Users operate and connect the robot at a recess in its round rear. This panel carries the devices. Datum: the middle of the 200 x 62 mm opening, in the plane of the panel's outer face; x runs to the robot's left, z up.

- 22 mm devices: main switch at (-74, 8), reset (-32, 13.5), brake release (-32, -16.5), dock receiver (0, 13.5), sonar (0, -16.5).
- D-size sockets, 24 mm with two M3 screws each, at x = 30, 58 and 86, z = 0.
- A frame round the opening, held by M3 screws at (±108, ±22).

The panel hangs from a plate whose underside is at z = 37. M4 screws come down through it at x = ±80, 15 mm inside the outer face. At the panel's plane the round cover leaves 126 mm to each side. Expect a 100 N push on the lowest button. Once the panel hangs, there is no access behind, and screws go in from outside or above. The 22 mm devices are fitted before. 200 a year.

With no access from behind once it hangs, every screw needs its thread in the panel. Steel 3 mm thick gives an M3 screw six turns, so the sockets' and frame's holes are simply tapped. It is laser-cut from S235, folded once and powder coated.

The fold makes a 24 mm flange at the top, pointing inward under the plate, with two clinch nuts for the M4 screws. The panel hangs from it with its lower edge free. A 100 N push at z = -16.5 acts 53.5 mm below the plate, so 5.4 N m. Across the 200 mm bend the section has 200 x 3² / 6 = 300 mm³, which makes 18 MPa.

Below z = 31 the panel is 230 mm wide, to reach past the frame's screws at 108 mm, and still stays inside the round cover. Above that it narrows to the flange's 200 mm. The 22 mm devices get 22.3 mm holes and are held by their own ring nuts, which go on before the panel is hung.

The model, in FreeCAD:

```python
"""Rear panel. Stands about its outer face, in the middle of the window."""

import math
import FreeCAD as App
import Part
from FreeCAD import Vector


def four(x, y, about=(0, 0)):
    return [(about[0] + i * x, about[1] + j * y) for i in (1, -1) for j in (1, -1)]


def two(x, about=(0, 0)):
    return [(about[0] + i * x, about[1]) for i in (1, -1)]


CLINCH = {4: 5.4, 5: 6.4}  # holes for self-clinching nuts
SKIRT_Z = 38
DRUM_H = 160
DRUM_TOP = SKIRT_Z + DRUM_H
SHELL_T = 3
LUG_T = 5
PLATE_T = 3
UPPER_T = 4
UPPER_TOP = DRUM_TOP - SHELL_T - LUG_T
UPPER_Z = UPPER_TOP - UPPER_T
PANEL_Y, PANEL_W, PANEL_Z, PANEL_H, PANEL_FLANGE = 212, 230, 149, 66, 24  # outer face, width, window's middle, height
PANEL_HOLES = two(80, (0, 197))
WINDOW_W = 200
WINDOW_H = 62
BEZEL_HOLES = four(108, 22)
BUTTON_HOLE_D = 22.3
PANEL_DEVICES = {"main": (-74, 8), "reset": (-32, 13.5), "release": (-32, -16.5), "dock": (0, 13.5), "sonar": (0, -16.5)}  # x and height
SOCKET_HOLE_D = 24
SOCKET_SCREWS = [(-9.5, 12), (9.5, -12)]
PANEL_SOCKETS_X = (30, 58, 86)  # USB, RJ45, HDMI


def folded(x, height, depth, t):
    """Section at x of a sheet that rises to the height and folds back to the depth, bent at an inner radius of t."""
    def point(y, z):
        return Vector(x, y, z)

    def bend(r):
        """Ends and middle of the bend at radius r, from the upright to the flange."""
        y, z, m = -2 * t, height - 2 * t, r * math.sqrt(0.5)
        return point(y + r, z), point(y + m, z + m), point(y, z + r)

    outer, inner = bend(2 * t), bend(t)
    return Part.Face(Part.Wire([
        Part.LineSegment(point(0, 0), outer[0]).toShape(),
        Part.Arc(*outer).toShape(),
        Part.LineSegment(outer[2], point(-depth, height)).toShape(),
        Part.LineSegment(point(-depth, height), point(-depth, height - t)).toShape(),
        Part.LineSegment(point(-depth, height - t), inner[2]).toShape(),
        Part.Arc(*inner[::-1]).toShape(),
        Part.LineSegment(inner[0], point(-t, 0)).toShape(),
        Part.LineSegment(point(-t, 0), point(0, 0)).toShape(),
    ]))


t, top = PLATE_T, UPPER_Z - PANEL_Z
panel = Part.makeBox(PANEL_W, t, PANEL_H, Vector(-PANEL_W / 2, -t, WINDOW_H / 2 - PANEL_H))
panel = panel.makeFillet(4, [e for e in panel.Edges if abs(e.Length - t) < 1e-6])
flange = folded(-WINDOW_W / 2, top, PANEL_FLANGE, t).extrude(Vector(WINDOW_W, 0, 0))
panel = panel.fuse(flange).removeSplitter()

holes = []
for points, d in ((PANEL_DEVICES.values(), BUTTON_HOLE_D), ([(x, 0) for x in PANEL_SOCKETS_X], SOCKET_HOLE_D),
                  ([(x - u, v) for x in PANEL_SOCKETS_X for u, v in SOCKET_SCREWS] + BEZEL_HOLES, 3)):
    for x, z in points:
        holes.append(Part.makeCylinder(d / 2, t + 2, Vector(x, 1, z), Vector(0, -1, 0)))
for x, y in PANEL_HOLES:
    holes.append(Part.makeCylinder(CLINCH[4] / 2, t + 2, Vector(x, y - PANEL_Y, top - t - 1)))
panel = panel.cut(holes)

result = panel
Part.show(result)
```
